Liquid poured from a glass laboratory flask clings to the rounded rim and runs down the neck. Design the removable piece that sits round the mouth and makes the last drop break off; 50,000 are needed a year.

Taking the rim as datum, the glass lip is 38 mm across for 1.4 mm down, ramps in to a 37.1 mm groove by 2.8 mm, and ends at a flat shoulder 5 mm down. A screw cap passes over the piece, so it must stay within 42 mm diameter and 1 mm above the rim. It has to stay on when the cap is removed, yet come off by hand for washing, and it meets water, bleach, ethanol and steam at 121 °C.

Polypropylene suits this job: water wets it poorly, it stretches over the glass, and it bears the steam and the bleach. Injection moulding gives the thin edge directly.

The top starts level with the rim and rises 0.15 mm to a 0.4 mm edge at 41.5 mm diameter, inside the cap's limit. The collar is 0.5 mm thick with a 37.8 mm bore, so it hugs the 38 mm lip.

Four snap lengths of 15° reach in to 37.1 mm and catch 0.45 mm a side. Between them the wall can flex, which a full bead would prevent. A long taper below each length leads it over the lip. At 121 °C the ring grows about 0.26 mm a side and is loose, but 0.19 mm of catch remains.

Four feet rest on the shoulder. The gaps between them, 0.8 mm high, drain the groove and admit a thumbnail.

The model, in OpenSCAD:

```openscad
// Pour ring; z = 0 is its foot, on the shoulder 5 mm below the rim.

$fn = 144;

LIP_D = 38;
LIP_H = 1.4;
LIP_RAMP = 1.4;
GROOVE_D = 37.1;
SHOULDER = 5;
RING_D = 41.5;
RING_BORE = 37.8;
RING_WALL = 0.5;
RING_EDGE = 0.4;
RING_RISE = 0.15;
FLARE_R = 1;
BARBS = 4;
BARB_ARC = 15;
BARB_LAND = 0.3;
GAP_ARC = 70;
GAP_H = 0.8;
RING_H = SHOULDER + RING_RISE;
BARB_Z = SHOULDER - LIP_H - LIP_RAMP;
RING = [
    [RING_BORE / 2 + RING_WALL, 0],
    [RING_BORE / 2 + RING_WALL, RING_H - RING_EDGE - 0.8],  // flare
    [RING_D / 2, RING_H - RING_EDGE],
    [RING_D / 2 - 0.05, RING_H],  // pouring edge
    [RING_BORE / 2, SHOULDER],
    [RING_BORE / 2, 0],
];
BARB = [
    [LIP_D / 2, BARB_Z + LIP_RAMP],  // it lies on the ramp under the lip
    [GROOVE_D / 2, BARB_Z],
    [GROOVE_D / 2, BARB_Z - BARB_LAND],
    [RING_BORE / 2, 0],  // long lead-in
    [(RING_BORE + RING_WALL) / 2, BARB_Z],
];

module barb() {
    rotate_extrude(angle = BARB_ARC)
        polygon(BARB);
}

module gap() {
    rotate_extrude(angle = GAP_ARC)
        translate([RING_BORE / 2, 0])
            square([4 * RING_WALL, 2 * GAP_H], center = true);
}

// The closed profile, with the inner corner under the flare rounded.
module ring() {
    rotate_extrude()
        offset(r = -FLARE_R, $fn = 48)
            offset(delta = FLARE_R)
                polygon(RING);
}

difference() {
    union() {
        ring();
        for (i = [0 : BARBS - 1])
            rotate([0, 0, i * 360 / BARBS - BARB_ARC / 2])
                barb();
    }
    for (i = [0 : BARBS - 1])
        rotate([0, 0, i * 360 / BARBS + (360 / BARBS - GAP_ARC) / 2])
            gap();
}
```
